Four coils of one motor phase must be joined in parallel and fed from a single power lead, with 32.8 A rated and 84 A at peak. Measured from the motor's axis, the coils' 1.25 mm wire ends stand parallel to it at 63 mm radius, 90° apart; the coils' other ends and the wires of other phases stand on the same circle, the nearest 14° away. The power lead, 3.4 mm over its insulation, is soldered on beside the first wire and must stay within 73 mm radius there, inside the rear bracket's spigot, and within 77 mm further forward, while insulating washers from 47 to 61 mm radius lie on both faces, 1 mm apart. The joint is soldered and then dipped in resin, and 12,000 pieces are needed a year.

A flat copper ring reaches all four wires with no bends, and at this volume one compound die cuts bore, wire holes and outline in a single stroke.

The ring runs from 50 to 58 radius, so the washers lap it by 3 on both edges. It is 1 thick. Fed at one wire, it carries at most three eighths of the current each way: 12.3 A in 8 mm², or 1.5 A/mm².

Tabs 5 wide reach out to the wires. Each has a 1.45 hole, which leaves 1.8 of copper at the sides for solder. The first tab widens to 8 and runs on to 70 radius as the terminal: beside its wire hole, 32.8 A in 6.55 mm² is 5 A/mm². Its edge stays about 10 from the nearest wire that it doesn't join.

CAD program (build123d, mm):

```python
"""Phase ring."""

import math
from build123d import *

TEETH = 12
WIRE_D = 1.25
LEAD_R = 63
BUS_IN, BUS_OUT, BUS_T, TAB_W, TERMINAL_R, TERMINAL_W = 50, 58, 1, 5, 70, 8


def corners(sketch, keep):
    return [v for v in sketch.vertices() if keep(v.X, v.Y)]


tabs = TEETH // 3
first = 0
terminal = True

with BuildPart() as ring:
    with BuildSketch() as outline:
        Circle(BUS_OUT)
        with PolarLocations(LEAD_R - 4, tabs, first):
            SlotCenterToCenter(8, TAB_W)
        if terminal:
            RectangleRounded(TERMINAL_R, TERMINAL_W, 1.5, align=(Align.MIN, Align.CENTER))
        fillet(corners(outline, lambda x, y: abs(math.hypot(x, y) - BUS_OUT) < 0.01 and abs(y) > 0.01), 1)
        Circle(BUS_IN, mode=Mode.SUBTRACT)
        with PolarLocations(LEAD_R, tabs, first):
            Circle(WIRE_D / 2 + 0.1, mode=Mode.SUBTRACT)
    extrude(amount=BUS_T)

result = ring.part
```
